This is the backbone and cooler of a fanless servo controller, 70 mm wide and 225 mm deep, about 2.4 kg, hanging in a 40 °C cabinet; 800 are built a year. Measure x from the left side, depth from the front and height from the panel's lower edge. End plates close it at heights 3.6 and 278.8 mm, with vents for rising air. On the right, with seats at x = 61.6, it carries a power module of 31 x 52.5 mm (depth 103, height 78, screws 46 apart) and a brake resistor 20 mm wide (depth 195, screws at heights 72 and 244). Board posts stand at depths 36, 122 and 165, heights 16, 140 and 264, and an M4 earth screw at depth 195, height 45. Wall tabs screw to the back at x = 15 and 55, heights 31 and 259. A front panel, a display before it and a left cover also attach: the panel by M3 screws at x = 64.5, heights 17 and 264, the display by an M2.5 screw at x = 65, height 243.2, and the cover by M3 screws at depth 219, heights 60 and 220. Each end plate has three M3 screws into the chassis, at x = 64.5, depths 8.5 and 219, and at x = 5.5, depth 219. The finish is anodised.

Heat sink, side wall and back wall can be one piece, so no joint stands between the power module's seat and the outside air. All features run vertically, which suits an extrusion in 6063, cut to 275.2 mm.

The section is an L: a side wall of 2.5 mm and a back wall of 3 mm. The open sides let a mill reach every inner thread. Under the module the wall thickens to 8.4 mm over a 40 mm pad, to spread its heat. Ribs of the same height carry the other posts and the resistor, so all seats are one plane. Nine 2 mm fins stand between them, and air rises through their channels.

M3 threads in pad and ribs are 6 mm deep, drilled 7 mm, so 1.4 mm of metal stays closed outside, or 0.65 mm at the drill's point. The resistor's two holes go right through. Three thick corners take the screws of the end plates, panel, display and left cover. The tabs' M3 threads pass through the 3 mm back wall.

Anodising insulates, and on the earth screw's seat and in the threads it could cut the chassis off from its earth wire. So a disc of 12 mm masks that seat in the bath, and every hole is drilled and tapped after anodising. The wire's terminal is 8 mm across, which lets the disc lie up to 2 mm off centre. The posts earth the boards' ground through their threads, and the panel, end plates and left cover are earthed only by their screws. The designers of these three are therefore asked to keep paint and anodising off under the heads of the M3 screws that enter the chassis, 6.5 mm across for heads of 5.6 mm.

The model, in CadQuery:

```python
"""Chassis. x runs from the left side and y from the front, as in the brief; z runs from the chassis's lower end, which is at height 3.61."""

import cadquery as cq

PITCH = {2: 0.4, 2.5: 0.45, 3: 0.5, 4: 0.7, 5: 0.8, 8: 1.25}
LEAD = 0.5  # radius of the section's corners
EARTH_DEPTH = 5.4  # of the earth screw's thread; its seat is masked from anodising, 12 across, and all holes are made afterwards
WIDTH, HEIGHT, DEPTH = 70, 280, 225
SHEET = 1.21
EDGE = 5.5  # from a side to the screws
FOOT = 2.4  # the heads of the lower screws end level with the panel
CHASSIS_Z, CHASSIS_L = FOOT + SHEET, HEIGHT - FOOT - 2 * SHEET
SIDE_WALL, BACK_WALL, RIB_X, PORT_X, PORT_L = 2.5, 3, 61.6, 60.5, 12
POST_YS, REAR_POST_Y, POST_HEIGHTS, EARTH_Y, EARTH_HEIGHT, RIB_W = (36, 122), 165, (16, 140, 264), 195, 45, 8
PAD_YS, FIN_T, FIN_YS = (86, 126), 2, (22, 50, 59, 68, 77, 135, 144, 153, 180)  # heat sink
END_SCREW_YS = (8.5, 219)
PANEL_SCREW_HEIGHTS, SIDE_SCREW_HEIGHTS = (17, 264), (60, 220)
TAB_H = 55
TAB_RISE = 22
TAB_SCREW_PITCH = 40
TAB_SCREW_AT = 12
TAB_DROP = 12
BRAKE_HEIGHTS = (72, 244)  # the brake resistor's screws, whose tips show in the side wall
BRAKE_W = 20
MODULE_AT = (103, 78)
MODULE_PITCH = 46
DISPLAY_H = 83
DISPLAY_AT = (WIDTH / 2, HEIGHT - DISPLAY_H / 2)
DISPLAY_SCREWS = [(30, 4.7), (EDGE - WIDTH / 2, -28.5)]


def facing(point, way):
    return cq.Plane(point, normal=way)


def drilled(body, place, d, depth):
    return body.copyWorkplane(cq.Workplane(place)).pushPoints([(0, 0)]).hole(d, depth)


def tap_drill(d):
    return round(d - PITCH[d], 2)


def tapped(body, place, d, depth):
    """A blind thread, drilled two pitches deeper."""
    body = drilled(body, place, d, depth)
    return drilled(body, place, tap_drill(d), depth + 2 * PITCH[d])


def chassis_extrusion():
    """Side and back wall, with fins, ribs for the standoffs, pads for the power module and the brake resistor, and three screw ports."""
    body = cq.Workplane("XY")
    for x0, x1, y0, y1 in [(WIDTH - SIDE_WALL, WIDTH, SHEET, DEPTH), (SHEET, WIDTH, DEPTH - BACK_WALL, DEPTH), (RIB_X, WIDTH, *PAD_YS),
                           (PORT_X, WIDTH, SHEET, SHEET + PORT_L), (PORT_X, WIDTH, DEPTH - PORT_L + 1, DEPTH), (SHEET, WIDTH - PORT_X, DEPTH - PORT_L + 1, DEPTH),
                           *[(RIB_X, WIDTH, y - w / 2, y + w / 2) for y, w in ((POST_YS[0], RIB_W), (REAR_POST_Y, RIB_W), (EARTH_Y, BRAKE_W))],
                           *[(RIB_X, WIDTH, y - FIN_T / 2, y + FIN_T / 2) for y in FIN_YS]]:
        bar = cq.Workplane("XY", origin=(x0, y0, 0)).box(x1 - x0, y1 - y0, CHASSIS_L, centered=False)
        body = body.union(bar) if body.vals() else bar
    return body.edges("|Z").fillet(LEAD)


STACKS = [(y, z) for y in POST_YS for z in POST_HEIGHTS]
REAR_POSTS = [(REAR_POST_Y, z) for z in POST_HEIGHTS]
MODULE_SCREWS = [(MODULE_AT[0], MODULE_AT[1] + side * MODULE_PITCH / 2) for side in (-1, 1)]
END_SCREWS = [(x, y) for x in (EDGE, WIDTH - EDGE) for y in END_SCREW_YS]  # the first goes into the side cover
PANEL_SCREWS = [(x, z) for x in (EDGE, WIDTH - EDGE) for z in PANEL_SCREW_HEIGHTS]
DISPLAY_MOUNTS = [(DISPLAY_AT[0] + x, DISPLAY_AT[1] + y) for x, y in DISPLAY_SCREWS]
TAB_ROOTS = ((HEIGHT + TAB_RISE - TAB_H, 1), (TAB_H - TAB_DROP, -1))  # the height of each tab's inner end, and the way that it points
TAB_SCREWS = [(WIDTH / 2 + side * TAB_SCREW_PITCH / 2, z + way * TAB_SCREW_AT) for z, way in TAB_ROOTS for side in (-1, 1)]
RIB_DEPTH = {3: 6, 4: EARTH_DEPTH}  # of each thread
RIB_TAPS = [(3, (y, z - CHASSIS_Z)) for y, z in STACKS + REAR_POSTS + MODULE_SCREWS] + [(4, (EARTH_Y, EARTH_HEIGHT - CHASSIS_Z))]
PORT_TAPS = [*[(3, facing((x, y, z), (0, 0, way))) for x, y in END_SCREWS[1:] for z, way in ((0, -1), (CHASSIS_L, 1))],
             *[(3, facing((x, SHEET, z - CHASSIS_Z), (0, -1, 0))) for x, z in PANEL_SCREWS[2:]],
             (2.5, facing((DISPLAY_MOUNTS[0][0], SHEET, DISPLAY_MOUNTS[0][1] - CHASSIS_Z), (0, -1, 0))),
             *[(3, facing((SHEET, END_SCREW_YS[1], z - CHASSIS_Z), (-1, 0, 0))) for z in SIDE_SCREW_HEIGHTS]]
BACK_TAPS = [facing((x, DEPTH, z - CHASSIS_Z), (0, 1, 0)) for x, z in TAB_SCREWS]
BRAKE_TAPS = [facing((RIB_X, EARTH_Y, z - CHASSIS_Z), (-1, 0, 0)) for z in BRAKE_HEIGHTS]

chassis = chassis_extrusion()
for d, (y, z) in RIB_TAPS:
    chassis = tapped(chassis, facing((RIB_X, y, z), (-1, 0, 0)), d, RIB_DEPTH[d])
for d, place in PORT_TAPS:
    chassis = tapped(chassis, place, d, RIB_DEPTH[3])
for place in BACK_TAPS:
    chassis = drilled(chassis, place, 3, BACK_WALL)
for place in BRAKE_TAPS:
    chassis = drilled(chassis, place, 3, WIDTH - RIB_X)

result = chassis
```
